We need the catcher for a nail clipper, 500,000 a year. It closes the sides of the steel jaws, keeps the clippings, shows how full it is, and hangs from a 4 mm hook.

Datum: mouth at x = 0, cutting line at z = 0. The steel is 13.4 mm wide back to x = 21, then 12.6 at x = 35, 11 at x = 56 and 9.8 at its end, x = 82.5. Behind x = 40 it is a flat tail, z = ±1.8, with a 4.5 mm hole through it at x = 74.6. Ahead of that the jaws spread to z = ±5.7 and move. A pin head, 6.5 mm across, reaches z = -6.9 at x = 6.8. Nails enter at z = 0, some wider than the jaws. The stowed lever's tip rests on this part at x = 78, z = 3.2.

Fingers press it up against the steel with up to 80 N. It must pull off backward by hand at 5 to 20 N. Bathrooms are damp. Keep within 105 mm long and 22 mm wide.

Clippings must show and the catch must flex, so I mould the whole part in translucent polypropylene. It is a channel whose walls stand 0.3 mm off the steel at the cutting line. The floor starts at x = 21, clear of the pin head. V-notches at the mouth admit wide nails.

A bridge covers the end of the tail. A tongue in it, 7.6 mm wide and 1.3 mm thick, carries a pip that drops 0.75 mm into the tail hole. The pip has a 25° front for pushing on and a 45° back for pulling off. Lifting it strains the tongue about 2.5%. The room below is open downward, so the mould needs no slide there.

A rail on the floor and two ledges carry the tail and take the fingers' 80 N to the steel. Crush ribs, 0.1 mm tight, stop rattle, and upright ribs centre the tail. Behind the cross wall the walls run round as a loop, open 5.8 by 10.4 mm, which passes the 4 mm hook. The part is 91 mm long.

CAD program (FreeCAD, mm):

```python
"""Sleeve."""

import FreeCAD as App
import Part
from FreeCAD import Vector
from math import radians, tan

LENGTH = 91
FLOOR_X, FLOOR_T, FLOOR_UP = 21, 1.2, 0.15  # the floor stops short of the lower jaw's head
RAIL_X, RAIL_RAMP, RAIL_T = 35, 8, 0.8  # a rail on the floor takes the fingers' force to the steel
BRIDGE_X, BEAD_X, SLOT_X, TONGUE_X, POCKET_X, CROSS_X, LOOP_X = 67.7, 69.8, 71.7, 72.7, 82.6, 83.9, 84.5
WALL = [  # x, half width inside and outside, height above and depth below the cutting line
    (0, 7.0, 7.9, 3.6, 3.0), (0.4, 7.0, 7.9, 4.8, 4.2), (1.5, 7.0, 8.0, 5.7, 5.2), (3.5, 7.0, 8.1, 6.2, 5.8),
    (7, 7.0, 8.4, 6.5, 6.1), (13, 7.0, 8.7, 6.7, 6.4), (FLOOR_X, 7.0, 8.6, 6.5, 6.5), (27, 6.9, 8.4, 6.2, 6.4),
    (35, 6.6, 8.0, 5.7, 6.1), (44, 6.2, 7.6, 5.1, 5.7), (56, 5.8, 7.2, 4.5, 5.1), (BRIDGE_X, 5.6, 6.9, 4.0, 4.6),
    (77, 5.4, 6.7, 3.7, 4.1), (LOOP_X, 5.2, LENGTH - LOOP_X, 3.4, 3.7)]
DRAFT, RIM_R, LOOP_DEPTH = 0.7, 0.4, 1
BRIDGE_T, BEAD_D, TONGUE_W, TONGUE_R = 1.3, 1.2, 7.6, 1.2
LEDGE_X, LEDGE_T = 78, 1.2  # over the ledges the slot round the tongue reaches the walls
PIP_X, PIP_D = 74.9, 4
PIP_H, PIP_RAMP, PIP_CATCH, LEAD_IN = 0.85, 25, 45, 0.4  # the pip's front lets the steel in, its steep back holds it
MARK_X, MARK_D, MARK_DEPTH = 80, 4.6, 0.08  # the ejector's round mark on the tongue
NOTCH_L, NOTCH_H, NOTCH_R = 3.8, 2, 0.25
RIBS, RIB_X, RIB_PITCH, RIB_L, RIB_H = 5, 22, 4, 3, 0.3
SIDE_GAP, POCKET_GAP = 0.3, 0.1
CRUSH, CRUSH_W, CRUSH_Y = 0.1, 0.5, 2.6  # crush ribs make the pocket this much lower than the steel tail
GUIDE_X, GUIDE_R, GUIDE_CRUSH = (44, 80), 0.6, 0.02  # upright ribs centre the tail between the walls
JAW_T = 1.8
POCKET_Z, GRIP_Z = JAW_T + POCKET_GAP, JAW_T - CRUSH
BRIDGE_Z, LEDGE_Z = POCKET_Z + BRIDGE_T, -JAW_T - LEDGE_T


def wall_at(x):
    """The row of WALL at any x."""
    a, b = next(pair for pair in zip(WALL, WALL[1:]) if pair[1][0] > x)
    return [u + (v - u) * (x - a[0]) / (b[0] - a[0]) for u, v in zip(a, b)]


def wall_section(x, inside, outside, height, depth):
    """Flat inside; outside, a drafted band between two round shoulders."""
    crest, slope = (inside + outside) / 2, tan(radians(DRAFT))
    top, bottom = height - RIM_R, RIM_R - depth
    path = [
        [(outside - slope * height, height / 2)],
        [(outside - 2 * slope * height, height), (crest, height)],
        [(inside + slope * height, height), (inside + slope * top, top)],
        [(inside + slope * bottom, bottom)],
        [(inside - slope * depth, -depth), (crest, -depth)],
        [(outside - 2 * slope * depth, -depth), (outside - slope * depth, -depth / 2)],
        [(outside, 0)],
    ]
    edges, start = [], Vector(x, outside, 0)
    for step in path:
        poles = [start] + [Vector(x, y, z) for y, z in step]
        if len(poles) == 2:
            curve = Part.LineSegment(*poles)
        else:
            curve = Part.BezierCurve()
            curve.setPoles(poles)
        edges.append(curve.toShape())
        start = poles[-1]
    return Part.Wire(edges)


def web(rows):
    """A solid from wall to wall, through rows of x, half width, bottom and top."""
    return Part.makeLoft([
        Part.makePolygon([Vector(x, -y, z0), Vector(x, y, z0), Vector(x, y, z1), Vector(x, -y, z1)], True)
        for x, y, z0, z1 in rows], True, False, False, 8)


def bar(points, half_width, y=0):
    """A side profile, extruded to both sides of y."""
    outline = Part.makePolygon([Vector(x, y - half_width, z) for x, z in points], True)
    return Part.Face(outline).extrude(Vector(0, 2 * half_width, 0))


def drafted(points, height, angle):
    """A solid on a counterclockwise outline, whose sides lean out by an angle over a height up or down."""
    margin = abs(height) * tan(radians(angle))
    far = []
    for a, b, c in zip(points[-1:] + points[:-1], points, points[1:] + points[:1]):
        u, v = (b - a).normalize(), (c - b).normalize()
        far.append(b + (u - v) * (margin / u.cross(v).z) + Vector(0, 0, height))
    return Part.makeLoft([Part.makePolygon(points, True), Part.makePolygon(far, True)], True, True)


def window():
    """The room under bridge and tongue, open downward for the mould's steel"""
    side = [(x, wall_at(x)[1] + 0.05) for x in (BRIDGE_X, LEDGE_X)] + [(LEDGE_X, TONGUE_W / 2), (POCKET_X, TONGUE_W / 2)]
    roof = [Vector(x, y, POCKET_Z) for x, y in [(x, -y) for x, y in side] + side[::-1]]
    return drafted(roof, -8, 1.5)


def notch(reach=1):
    """The V that lets the nail into the mouth."""
    half = NOTCH_H / 2 * (1 + reach / NOTCH_L)
    wedge = bar([(NOTCH_L, 0), (-reach, half), (-reach, -half)], 12)
    return wedge.makeFillet(NOTCH_R, [e for e in wedge.Edges if e.BoundBox.XMin > NOTCH_L - 0.01])


def tongue(margin, end):
    """The tongue, as thick as the bridge, with a margin round it."""
    start = TONGUE_X - margin
    width = TONGUE_W + 2 * margin
    plate = Part.makeBox(end - start, width, BRIDGE_T, Vector(start, -width / 2, POCKET_Z))
    corners = [e for e in plate.Edges if e.BoundBox.XMax < start + 0.01 and e.BoundBox.ZLength > BRIDGE_T / 2]
    return plate.makeFillet(TONGUE_R + margin, corners)


def mirrored(shape):
    """The same shape on the other side of the sleeve."""
    return shape.mirror(Vector(0, 0, 0), Vector(0, 1, 0))


sections = [wall_section(*row) for row in WALL]
wall = Part.makeLoft(sections, True, False, False, 8)
sleeve = wall.fuse(mirrored(wall))
sleeve = sleeve.fuse(Part.Face(sections[-1]).revolve(Vector(LOOP_X, 0, 0), Vector(0, 0, -1), 180))
sleeve = sleeve.fuse(web(
    [(x, y + 0.4, FLOOR_UP - depth, FLOOR_UP + FLOOR_T - depth) for x, y, _, _, depth in WALL if FLOOR_X <= x <= BRIDGE_X]))

# the bridge, which runs on beside the tongue, and its two beads
half_width = wall_at(BRIDGE_X)[1] + 0.25
bridge = bar([(BRIDGE_X, POCKET_Z + LEAD_IN), (BRIDGE_X + 1, POCKET_Z), (LEDGE_X, POCKET_Z), (LEDGE_X, BRIDGE_Z), (BRIDGE_X, BRIDGE_Z)], half_width)
for x, z in [(BRIDGE_X + BEAD_D / 2, BRIDGE_Z - 0.1), (BEAD_X, BRIDGE_Z + 0.1)]:
    r, low, high = BEAD_D / 2, z - 0.15, z + 0.15
    a, b = Vector(x + r, -half_width, high), Vector(x - r, -half_width, high)
    c, d = Vector(x - r, -half_width, low), Vector(x + r, -half_width, low)
    bead = Part.Wire([
        Part.Arc(a, Vector(x, -half_width, high + r), b).toShape(),
        Part.LineSegment(b, c).toShape(),
        Part.Arc(c, Vector(x, -half_width, low - r), d).toShape(),
        Part.LineSegment(d, a).toShape(),
    ])
    bridge = bridge.fuse(Part.Face(bead).extrude(Vector(0, 2 * half_width, 0)))
# the cross wall, and a ledge under each side of the steel tail
foot = 0.3 - WALL[-1][4]
cross = bar([(LEDGE_X, -JAW_T - LEAD_IN), (LEDGE_X, LEDGE_Z), (POCKET_X - 0.08, LEDGE_Z), (POCKET_X, foot), (CROSS_X - 0.05, foot),
             (CROSS_X, 0.2 - LOOP_DEPTH), (CROSS_X - 0.07, BRIDGE_Z), (POCKET_X, BRIDGE_Z), (POCKET_X - 0.08, -JAW_T), (LEDGE_X + 1.5, -JAW_T)],
            half_width)
sleeve = sleeve.fuse(bridge).fuse(cross)
sleeve = sleeve.cut(tongue(TONGUE_X - SLOT_X, LEDGE_X + 1)).fuse(tongue(0, POCKET_X + 0.5))

# the rail
in_floor = [(x, FLOOR_UP + FLOOR_T / 2 - wall_at(x)[4]) for x in (RAIL_X, BRIDGE_X)]
sleeve = sleeve.fuse(bar(in_floor + [(BRIDGE_X, -JAW_T), (RAIL_X + RAIL_RAMP, -JAW_T)], RAIL_T / 2))
sleeve = sleeve.cut(window()).cut(notch())

# the belly rises to the loop
sleeve = sleeve.cut(bar([(POCKET_X - 2, -5), (LENGTH + 1, -5), (LENGTH + 1, -LOOP_DEPTH), (LOOP_X + 2, -LOOP_DEPTH)], 10))

# the pip, whose back catches the rim of the tail hole
front, back = (PIP_H / tan(radians(slope)) for slope in (PIP_RAMP, PIP_CATCH))
pip = Part.makeLoft([
    Part.Wire(Part.makeCircle(PIP_D / 2, Vector(PIP_X, 0, POCKET_Z))),
    Part.Wire(Part.makeCircle((PIP_D - front - back) / 2, Vector(PIP_X + (front - back) / 2, 0, POCKET_Z - PIP_H))),
], True)
sleeve = sleeve.fuse(pip)

for y in (-CRUSH_Y, CRUSH_Y):  # crush ribs under the bridge hold the tail down on rail and ledges
    sleeve = sleeve.fuse(bar(
        [(BRIDGE_X + 0.5, POCKET_Z + LEAD_IN), (BRIDGE_X + 1.3, GRIP_Z), (SLOT_X - 0.5, GRIP_Z), (SLOT_X - 0.2, POCKET_Z + LEAD_IN)],
        CRUSH_W / 2, y))

for x, foot in zip(GUIDE_X, (FLOOR_T - wall_at(GUIDE_X[0])[4], LEDGE_Z + LEDGE_T / 2)):  # the tail's tapering sides seat between these ribs
    y = wall_at(x)[1] - SIDE_GAP - GUIDE_CRUSH + GUIDE_R
    guide = Part.makeCylinder(GUIDE_R, JAW_T - foot, Vector(x, y, foot))
    sleeve = sleeve.fuse(guide).fuse(mirrored(guide))

sleeve = sleeve.cut(Part.makeCylinder(MARK_D / 2, 2 * MARK_DEPTH, Vector(MARK_X, 0, BRIDGE_Z - MARK_DEPTH)))

for k in range(RIBS):  # saw-tooth grip ribs, steep toward the mouth
    x, _, y, height, depth = wall_at(RIB_X + k * RIB_PITCH)
    for reach in (0.7 * height, -0.55 * depth):
        tooth = drafted([Vector(x - 0.3, y - 0.7, 0), Vector(x + RIB_L, y - 0.7, 0), Vector(x + 0.2, y + RIB_H, 0)], reach, -1)
        sleeve = sleeve.fuse(tooth).fuse(mirrored(tooth))

result = sleeve.removeSplitter()
Part.show(result)
```
